At the wrist of a small robot arm, a micro servo points down and turns the tool through this piece. Its double-arm horn has a hub 6.7 mm across that stands 2 mm above the arms, and 2.2 mm holes 8 mm from the axis; the arms lie below the piece, are 2 mm thick and end 10 mm from the axis. With the servo's axis as datum, the tool's flange hangs 3.4 mm lower on two M3 screws at (0, 12) and (0, -12). Four M2.5 stud ends at (±7, ±7) rise 0.6 mm past the piece's lower face. Two M3 screw heads, 5.5 mm across, stand on the flange at (±12, 0) and end 0.4 mm below that face. As the wrist tilts, the piece swings between two walls 32 mm apart. It passes on 0.18 N m of twist and 0.09 N m of bending. 1,500 are made a year.

Two patterns and a hub have to share 2 mm of height, so a flat disc of 2 mm 5052 sheet does it, laser cut. At 30 mm across it clears the walls by 1 mm on each side.

The horn's hub centres the disc in a 6.8 mm bore. Its arms are screwed up into two M2 threads, five turns deep in the sheet. They share the twist as 0.18 / 0.016 = 11 N each. I set them 22.5 degrees off the x axis, because on it the ends of the arms would run into the screw heads on the flange. This still leaves 1.4 mm of metal between the threads and the stud holes.

The two flange screws pass through 3.2 mm holes. Four more 3.2 mm holes give the stud ends room, so that these never touch the disc and the flange can hang true. The threads are tapped after cutting, then the disc is tumbled and anodised.

The model, in CadQuery:

```python
"""Drive disc. Sits on the hub of the tool servo's horn, whose arms are screwed to its underside."""

from math import cos, radians, sin
import cadquery as cq

T = 2
TIE_HOLE = 3.2  # holes for the flange's screws and the stud ends
MICRO_HUB_D = 6.7
MICRO_HUB_BORE = MICRO_HUB_D + 0.1
TOOL_ARM, TOOL_ARM_ANGLE = 8, 22.5  # the tool horn's two screws
DISC_D = 30
DISC_R = 12
DISC_SCREWS = [(0, -DISC_R), (0, DISC_R)]
TOOL_ARM_SCREWS = [(side * TOOL_ARM * cos(radians(TOOL_ARM_ANGLE)), side * TOOL_ARM * sin(radians(TOOL_ARM_ANGLE))) for side in (1, -1)]
STUD_AT = 7
STUDS = [(i * STUD_AT, j * STUD_AT) for i in (-1, 1) for j in (-1, 1)]

disc = (
    cq.Workplane("XY")
    .circle(DISC_D / 2)
    .circle(MICRO_HUB_BORE / 2)
    .extrude(T)
    .cut(cq.Workplane("XY").pushPoints(DISC_SCREWS + STUDS).circle(TIE_HOLE / 2).extrude(T))
    .cut(cq.Workplane("XY").pushPoints(TOOL_ARM_SCREWS).circle(2 / 2).extrude(T))
)

result = disc
```
